Please design the rod for a 50 mm bore air cylinder with a rod lock. Positions run from the rod's inner end, with the rod drawn in. It moves 50 mm outward.

- Piston: a 20 mm socket over the first 30 mm. An M10 bolt enters the end face by 16 mm, and a 10 x 2 mm O-ring seals on that face.
- Bushes, 20.03 mm bore: at 92.5-107.5 and 168-183 mm.
- Lip seal at 109-113 mm; wiper ending at 191 mm.
- Lock jaws at 147.5 mm, 20.06 mm bore when open. They hold 1,400 N at a heel 29 mm off the axis, through two lands with outer edges 3.4 mm apart: at least 1,400 x 29 / 3.4 = 11.9 kN on each.
- Customer's load: against a shoulder at 206 mm, on M16x1.5, 32 mm long. A 17 mm spanner holds the rod.

Proof pressure: 12 bar. Dusty plant, -10 to 60 °C. 6,000 a year.

Two narrow lands press on the same surface that the seals run on, with at least 11.9 kN each. Chrome 0.02 mm thick would be pushed into soft steel, so I start from induction-hardened shaft bar. Its core stays soft enough to tap.

The ends are turned and the flats milled. The track is then ground to 19.95 mm, hard chromed to 19.99 mm and polished. That leaves 0.04 mm in the bushes and 0.07 mm in the open jaws.

Locking bends the rod with at most 1,400 x 29 = 40,600 Nmm, and 40,600 / 780 mm³ = 52 MPa. The M16 thread's core carries 1,963 x 1.2 / 157 mm² = 15 MPa.

The full diameter runs to 196 mm, 5 mm past the wiper. Beyond it a 19.4 mm neck carries four flats, 17 mm across and 8 mm long. Small burrs from a spanner stay below the track there, so the bushes still pass.

The M10 thread is 19 mm deep for 16 mm of bolt, in a hole drilled 24 mm deep for the tap.

The model, in FreeCAD:

```python
"""Rod."""

import FreeCAD as App
import Part
from FreeCAD import Vector

ROD = 20
COVER_PILOT_L = 4
TIP_D = 16
TIP_L = 32
BARREL_L = 94
COVER_L = 31
SPIGOT_L = 6
PISTON_HALF = 14
BUMPER_T = 2
WEB_HALF = 12
BOLT_D = 10
HOUSING_L = 85
PLATE_T = 5
Z_BARREL = COVER_PILOT_L + COVER_L
Z_FRONT = Z_BARREL + BARREL_L
Z_HOUSING = Z_FRONT + COVER_L
Z_PLATE = Z_HOUSING + HOUSING_L
Z_PISTON = Z_BARREL + SPIGOT_L + BUMPER_T + PISTON_HALF
Z_ROD = Z_PISTON + WEB_HALF
ROD_D = ROD - 0.05
ROD_OUT, ROD_NECK_D, ROD_NECK_L, FLATS_AF, FLATS_L = 25, 19.4, 9, 17, 8  # the shoulder stands 12 short of ISO 15552
ROD_CORE, ROD_CORE_L, ROD_TAP = 8.5, 24, 19
SHOULDER = Z_PLATE + PLATE_T + ROD_OUT - Z_ROD
ROD_L = SHOULDER + TIP_L


def stub(d, root, end, bevel=0.5):
    """Profile of a pilot or spigot, from its chamfered end to its root."""
    return [(d - 2 * bevel, end), (d, end - bevel if end > root else end + bevel), (d, root)]


ROD_END = [*stub(TIP_D, SHOULDER, ROD_L, 1.2), (ROD_NECK_D - 1, SHOULDER), (ROD_NECK_D, SHOULDER - 0.5),
           (ROD_NECK_D, SHOULDER - ROD_NECK_L), (ROD_D, SHOULDER - ROD_NECK_L - 1)]


def section(profile):
    """The face inside a closed profile, to revolve about z."""
    points = [Vector(d / 2, 0, z) for d, z in profile]
    return Part.Face(Part.makePolygon(points + points[:1]))


def to_axis(profile):
    """The face between a profile and the axis."""
    return section([(0, profile[0][1]), *profile, (0, profile[-1][1])])


rod = to_axis([*ROD_END, (ROD_D, 0.5), (ROD_D - 1, 0)]).revolve(Vector(0, 0, 0), Vector(0, 0, 1), 360)

flats = Part.makeCylinder(ROD, FLATS_L, Vector(0, 0, SHOULDER - FLATS_L))
flats = flats.cut(Part.makeBox(FLATS_AF, FLATS_AF, FLATS_L,
                               Vector(-FLATS_AF / 2, -FLATS_AF / 2, SHOULDER - FLATS_L)))
rod = rod.cut(flats)

rod = rod.cut(Part.makeCylinder(BOLT_D / 2, ROD_TAP))
rod = rod.cut(Part.makeCylinder(ROD_CORE / 2, ROD_CORE_L))

result = rod.removeSplitter()
Part.show(result)
```
